- Hangs in a centrifuge rotor and swings out 90° at 6,300 rpm with a tray of microplates.
- Datum: midpoint of the pivot axis (y); z up when hanging; rotor axis 89 mm away in x.
- Pivots: two fixed steel rings, 44.8 mm across, at |y| = 81 to 91. Their shafts end at |y| = 77; beyond 88 the shafts swell in 10 mm radii to arm faces at 98.
- Tray: flat floor 85.9 x 129.4, bends reaching 90.7 x 134.2, floor at z = -51. Its handles need finger room from z = -6 up.
- Room: bowl of 179 mm inside radius, floor at z = -80, a 58 mm inside radius between wall and floor; hub of 31 mm radius, on a foot of 43 mm radius up to z = -65; lid skirt of 163 mm radius down to z = 45.
- Load: 50.7 kN a ring, full mass 2.0 kg, 20,000 runs.
- Lifted out upward by hand, perhaps tilted.
- Spills, steam at 121 °C.
- 1,200 a year, matched in pairs.

The pull asks for 7075-T6, milled from plate, which also keeps pairs close in mass. Slots 45 mm wide open downward, so the bucket drops onto its rings; 12.5 mm of metal lies over each seat. The slot floors stop 0.15 mm from the shaft ends and so centre the bucket. Below the seat they are 2.5 mm deeper, so a tilted bucket does not jam. A 45° flare at the mouth clears the shafts' roots.

The bay is 92.5 x 136 mm with a 3 mm floor radius that centres the tray within 0.3 mm a side. The floor is 12 mm thick, the side walls 8.75. The side walls stop at z = -6 to free the tray's handles, while the ears rise to 35.

The lower edges are cut at 45°, which leaves 4.7 mm to the bowl in mid-swing. Each ear has a window, bevelled inside so that the tray cannot hook in it.

CAD program (build123d, mm):

```python
"""Bucket."""

from build123d import *

ARM_IN = 98
TRUNNION_L = 21
SLOT_W = 45
END_FLOAT = 0.15
BUCKET_W, BUCKET_L, BUCKET_SIDE_L, EAR_W, BUCKET_ROUND = 110, 192, 142, 58, 3
EAR_TOP, EAR_FLAT, EAR_BASE, EAVES, EAR_ROOT, WALL_TOP, BUCKET_LOW = 35, 22, 72, 16, 8, -6, -63
BAY_W, BAY_L, BAY_R, BAY_FLOOR, BAY_FILLET = 92.5, 136, 11, -51, 3
KEEL = [(40, 58), (32, 66)]  # corner of the flat underside, whose 45 degree facets clear the bowl
SLOT_ROOT, FLARE_DEPTH = 4, 4  # the flare clears the trunnion's root
WAY_DEPTH, WAY_DROP = 2.5, 12  # the slot is deeper up to just under its seat, so that a tilted bucket cannot wedge
EAR_WINDOW_W, EAR_WINDOW_LOW, EAR_WINDOW_TOP, EAR_WINDOW_R = 28, -35, -16, 6.5
EAR_WINDOW_LEAD = 2.5  # on the inside, so that the tray's tab cannot hook in the window
SLOT_DEPTH = BUCKET_L / 2 - (ARM_IN - TRUNNION_L - END_FLOAT)


def all_round(quarter):
    """A closed outline from its corners in the first quadrant, anticlockwise."""
    half = [*quarter, *[(-x, y) for x, y in reversed(quarter)]]
    return [*half, *[(-x, -y) for x, y in half]]


def at_radius(shapes, r):
    return shapes.filter_by(lambda v: abs(v.X - r) < 0.01)


def at_height(shapes, h):
    return shapes.filter_by(lambda v: abs(v.Y - h) < 0.01)


def bucket_outline():
    with BuildSketch() as plan:
        Polygon(*all_round([(BUCKET_W / 2, BUCKET_SIDE_L / 2), (EAR_W / 2, BUCKET_L / 2)]), align=None)
        fillet(plan.vertices(), BUCKET_ROUND)
    return plan.sketch


def beside_ear():
    """What is cut away on one side of the ears, down to the top of the side wall."""
    with BuildSketch() as waste:
        Polygon((EAR_BASE / 2, WALL_TOP), (BUCKET_W, WALL_TOP), (BUCKET_W, EAR_TOP), (EAR_FLAT / 2, EAR_TOP), (EAR_BASE / 2, EAVES), align=None)
        fillet(at_radius(at_height(waste.vertices(), WALL_TOP), EAR_BASE / 2), EAR_ROOT)
    return waste.sketch


def ear_window():
    with BuildSketch() as window:
        with Locations((0, (EAR_WINDOW_LOW + EAR_WINDOW_TOP) / 2)):
            RectangleRounded(EAR_WINDOW_W, EAR_WINDOW_TOP - EAR_WINDOW_LOW, EAR_WINDOW_R)
    return window.sketch


face = BUCKET_L / 2
with BuildPart() as bay:
    with BuildSketch(Plane.XY.offset(BAY_FLOOR)):
        RectangleRounded(BAY_W, BAY_L, BAY_R)
    extrude(amount=EAR_TOP - BAY_FLOOR)
    fillet(bay.edges().group_by(Axis.Z)[0], BAY_FILLET)
with BuildPart() as end:  # all that is cut from one ear; the slot is open downward, so that the bucket lifts off its trunnions
    for depth, top in ((SLOT_DEPTH, 0), (SLOT_DEPTH + WAY_DEPTH, -WAY_DROP)):
        with BuildSketch(Plane.XZ.offset(face - depth)):
            SlotCenterPoint((0, BUCKET_LOW), (0, top), SLOT_W)
        slot = extrude(amount=depth, mode=Mode.PRIVATE)
        add(slot.fillet(SLOT_ROOT, slot.edges().group_by(Axis.Y)[-1]))
    with BuildSketch(Plane.XZ.offset(face - FLARE_DEPTH)):
        SlotCenterPoint((0, BUCKET_LOW), (0, 0), SLOT_W)
    extrude(amount=FLARE_DEPTH, taper=-45)
    mouth = Plane.XZ.offset(BAY_L / 2 + EAR_WINDOW_LEAD) * ear_window()
    extrude(mouth, SLOT_DEPTH)
    extrude(mouth, -EAR_WINDOW_LEAD, taper=-45)
with BuildPart() as bucket:
    with BuildSketch(Plane.XY.offset(BUCKET_LOW)):
        Polygon(*all_round(KEEL), align=None)
    with BuildSketch(Plane.XY.offset(EAR_TOP)):
        Polygon(*all_round(KEEL), align=None)
        offset(amount=EAR_TOP - BUCKET_LOW, kind=Kind.INTERSECTION)
    loft(ruled=True)
    extrude(bucket_outline(), -BUCKET_LOW, both=True, mode=Mode.INTERSECT)
    add(bay.part, mode=Mode.SUBTRACT)
    with PolarLocations(0, 2):
        add(extrude(Plane.XZ * beside_ear(), BUCKET_L, both=True, mode=Mode.PRIVATE), mode=Mode.SUBTRACT)
        add(end.part, mode=Mode.SUBTRACT)

result = bucket.part
```
